We need the inner wall of a sheet cover on a gantry's right leg. The cross beam passes through it, and a sliding saddle dips into it at the end of its travel.

Positions from the cover's outer front corner at its foot: y rearward, z up. The wall stands 217 inboard.

- It fits inside a wrapped strip: front face y 2 up to z 556, then sloping back to y 95 at the top, underside z 688. Another sheet takes over at y 455. Below z 130 a wider toe closes the front.
- Beam: y 200 to 450, top z 560.
- Saddle: y 70 to 100, top z 630. Its wiper reaches forward to y 36 between z 130 and 200.
- Bellows: y 65 to 120, z 160 to 624.
- Cables cross from a duct at y 233 to 393, top z 620.
- The finished cover is lowered over the beam from above.
- 24 a year.

Most of this wall has to be missing. Because the cover comes down over the beam, the opening must run out at the bottom, and what is left is a narrow front leg and a band along the top.

The opening's front edge is at y 32, 4 ahead of the wiper. From z 582 it slants back to y 69 at z 634, roughly following the cover's own slope, and passes the bellows' top corner by about 2.5. The band's lower edge at z 634 clears the saddle by 4. Over the duct a window rises to z 652, which still leaves 36 of band above it.

The wall starts at z 130, above the toe, and ends at y 455. It carries no load beyond its own shape and is welded along the strip, so flat 1.9 mm S235, laser-cut and powder coated with the cover, is enough.

The model, in build123d:

```python
"""Right cover inside."""

from build123d import *

SKIN = 1.9  # covers and panels
SHOE_L = 620
COVER_W = 217
COVER_H = 690
COVER_STEP = 455
COVER_PROFILE = [(SHOE_L, 0), (SHOE_L, 570), (530, COVER_H), (95, COVER_H), (0, 556), (0, 0)]
TOE_HIGH = 130
NOTCH, NOTCH_LOW = (243, 377), 562  # only the left leg's cover has this notch
MOUTH = [(32, 0), (32, 582), (69, 634), (SHOE_L, 634), (SHOE_L, 0)]  # for the saddle
WINDOW, WINDOW_TOP = (226, 394), 652  # for the cable duct
UP = (0, 0, 1)
RIGHT = (1, 0, 0)
REAR = (0, 1, 0)
CUT = Mode.SUBTRACT


def brick(x, y, z, mode=Mode.ADD):
    """A block between two values on each axis."""
    with Locations((min(x), min(y), min(z))):
        Box(max(x) - min(x), max(y) - min(y), max(z) - min(z), align=Align.MIN, mode=mode)


def outline(points, radii=()):
    """A polygon; radii: (corner, radius) for those of its corners that are round."""
    with BuildSketch() as sketch:
        Polygon(*points, align=None)
        for corner, radius in radii:
            fillet(sketch.vertices().sort_by_distance((*corner, 0))[0], radius)
    return sketch.sketch


def inset(points, t):
    """The line that runs t to the left of one through the points."""
    ways = [(Vector(*b) - Vector(*a)).normalized() for a, b in zip(points, points[1:])]
    lefts = [Vector(-w.Y, w.X) for w in (ways[0], *ways, ways[-1])]
    shifts = [(a + b) * (t / (1 + a.dot(b))) for a, b in zip(lefts, lefts[1:])]
    return [(p[0] + s.X, p[1] + s.Y) for p, s in zip(points, shifts)]


def pushed(sketch, axis, start, end, mode=Mode.ADD):
    """Extrudes a sketch, drawn in the other two coordinates, along "x", "y" or "z"."""
    plane, way = {"x": (Plane.YZ.offset(start), RIGHT), "y": (Plane.XZ.offset(-start), REAR), "z": (Plane.XY.offset(start), UP)}[axis]
    extrude(plane * sketch, amount=end - start, dir=way, mode=mode)


def within_wrap(left):
    """The outline that the wraps leave for the plates between them."""
    profile = [*COVER_PROFILE[:3], *[(NOTCH[1], COVER_H), (NOTCH[1], NOTCH_LOW), (NOTCH[0], NOTCH_LOW), (NOTCH[0], COVER_H)] * left, *COVER_PROFILE[3:]]
    inside = inset(profile, SKIN)
    return outline(inside, [(corner, SKIN) for corner, at in zip(inside[1:-1], profile[1:-1]) if at[1] != NOTCH_LOW])


left = False

across = (-COVER_W, SKIN - COVER_W)
with BuildPart() as inside:
    pushed(within_wrap(left), "x", *across)
    brick(across, (NOTCH[0] if left else COVER_STEP, SHOE_L), (0, COVER_H), CUT)
    pushed(outline(MOUTH), "x", *across, CUT)
    brick(across, (0, SHOE_L), (0, TOE_HIGH), CUT)
    if left:
        mirror(about=Plane.YZ, mode=Mode.REPLACE)
    else:
        brick(across, WINDOW, (0, WINDOW_TOP), CUT)

result = inside.part
```
